Two opposed pins turn the rotation of a ring into the slide of a lens cell, so we need 12,000 a year. Radii are from the common axis.

The cell's outside is at 10.47 mm, with an M1.6 hole through its 2.2 mm wall; the first 0.4 mm of the hole is plain, 1.7 mm across. Light passes inside the wall and must not be blocked. Next comes the fixed barrel, from 10.5 to 11.97 mm, with a lengthwise slot 2.5 mm wide. The ring's helical track, also 2.5 mm wide, runs from 12.0 to 13.2 mm.

The pin goes in from outside, through the slot, before the ring is fitted. Normal sliding takes about 1 N. With the ring forced against its end, the track pushes the pin with 31 N while the slot's end holds it. Greased, and never serviced by the user.

The pin is a small shouldered screw in C10C steel. At 12,000 a year I have it cold-headed and thread-rolled, with almost no waste, then blackened.

The head is 2.35 mm across, 0.15 mm less than slot and track. At 2.5 mm long it reaches a radius of 12.97 mm: nearly 1 mm into the track, and 0.23 mm short of its floor. A driver slot, 0.4 mm wide and deep, lets it be screwed in through the barrel.

The M1.6 shank is 2.2 mm long and ends at the cell's inner wall, clear of the light. A 1.37 mm neck under the head lies in the hole's plain mouth, so the head seats fully.

At the stop, track and slot push about 1.25 mm apart: 31 × 1.25 = 39 N mm. On a thread root of 1.17 mm that is about 250 MPa, which calls for steel and a test.

CAD program (FreeCAD, mm):

```python
"""Drive pin. Z = 0 is the underside of the head, 10.47 mm from the common axis;
+Z points outward, away from that axis."""

import FreeCAD as App
import Part
from FreeCAD import Vector

SCREW_D = 1.6
SCREW_PITCH = 0.35
PIN_D = 2.35
PIN_HEAD_L = 2.5
PIN_SHANK_L = 2.2
PIN_NECK_D = 1.37
PIN_SLOT_W = 0.4

head = Part.makeCylinder(PIN_D / 2, PIN_HEAD_L)
neck = Part.makeCylinder(PIN_NECK_D / 2, SCREW_PITCH, Vector(0, 0, -SCREW_PITCH))
shank = Part.makeCylinder(
    SCREW_D / 2, PIN_SHANK_L - SCREW_PITCH, Vector(0, 0, -PIN_SHANK_L)
)
pin = head.fuse(neck).fuse(shank)

slot = Part.makeBox(
    2 * PIN_D,
    PIN_SLOT_W,
    2 * PIN_SLOT_W,
    Vector(-PIN_D, -PIN_SLOT_W / 2, PIN_HEAD_L - PIN_SLOT_W),
)

result = pin.cut(slot)
Part.show(result)
```
